An electric actuator lifts the deck of a small mower. Its rear eye is held between two equal plates below a steel bridge; this brief is for one plate, 1,000 a year.

- The pin has 6 mm diameter and 30 mm of grip. The plates stand 21.5 mm apart.
- The pin's axis lies 12.7 mm below the bridge's flat underside and 3.3 mm ahead of its front edge.
- The bridge is a 2 mm channel, 50 mm from front to rear. Its edges are bent up, so the underside is flat only from 4 mm behind the front edge.
- The actuator points forwards and 15 degrees up. Its wide body begins 14 mm from the pin, measured along its axis.
- When it stalls it pushes back with 500 N, shared by the two plates.
- The actuator swings a degree or two about the pin.

Two plates of 4 mm with their 21.5 mm gap take 29.5 mm of the pin's 30 mm grip. Each carries 250 N, which presses the pin's hole with only 250 / (6 × 4) = 10 MPa. The thin bridge matters more.

The plate therefore runs 40 mm back from the bridge's front edge, and about 36 mm of that touches the flat underside for welding. The 250 N tips it with about 4.7 N m. Over 36 mm this and the direct pull load the weld with at most 24 N/mm, which 2 mm sheet can take.

Around the 6.3 mm hole, almost 6 mm of plate remains in front and below. The front corners are rounded, and the plate stays clear of the actuator's body. Towards the rear the lower edge rises, as less depth is needed there. It is a flat laser part in S235, welded on and coated with the bridge.

CAD program (CadQuery, mm):

```python
"""Anchor lug. The origin is on the pin's axis: x points to the rear, y up, and the plate's thickness lies along z.
The names in capitals are in the mower's own axes: y to the rear, z up."""

import math
import cadquery as cq

PIVOT_Y = -93
PIVOT_Z = 176
LINK_T = 4
CRANK_L = 61
CRANK_LEAN = 15
PIN_HOLE = 6.3
PUSH_X = -77
PUSH_SHUT = 155
STROKE = 50
PUSH_WAY = cq.Vector(0, -math.cos(math.radians(CRANK_LEAN)), math.sin(math.radians(CRANK_LEAN)))
CRANK_PIN = cq.Vector(PUSH_X, PIVOT_Y + CRANK_L * PUSH_WAY.z, PIVOT_Z - CRANK_L * PUSH_WAY.y)
ANCHOR_PIN = CRANK_PIN - PUSH_WAY * (PUSH_SHUT + STROKE / 2)
PLATE = 2  # sheet of the bridge
BRIDGE_Y = 125
BRIDGE_Z = 203
BRIDGE_W = 50

top, front = BRIDGE_Z - PLATE - ANCHOR_PIN.z, BRIDGE_Y - BRIDGE_W / 2 - ANCHOR_PIN.y
lug = (
    cq.Workplane("XY")
    .polyline([(-9, top), (-9, -9), (10, -9), (front + 40, top - 6), (front + 40, top)])
    .close()
    .moveTo(0, 0)
    .circle(PIN_HOLE / 2)
    .extrude(LINK_T)
)
lug = lug.edges("|Z").edges(">Y").edges("<X").fillet(6)
lug = lug.edges("|Z").edges("<Y").fillet(8)
lug = lug.edges("|Z").edges(">X").edges("<Y").fillet(2)

result = lug
```
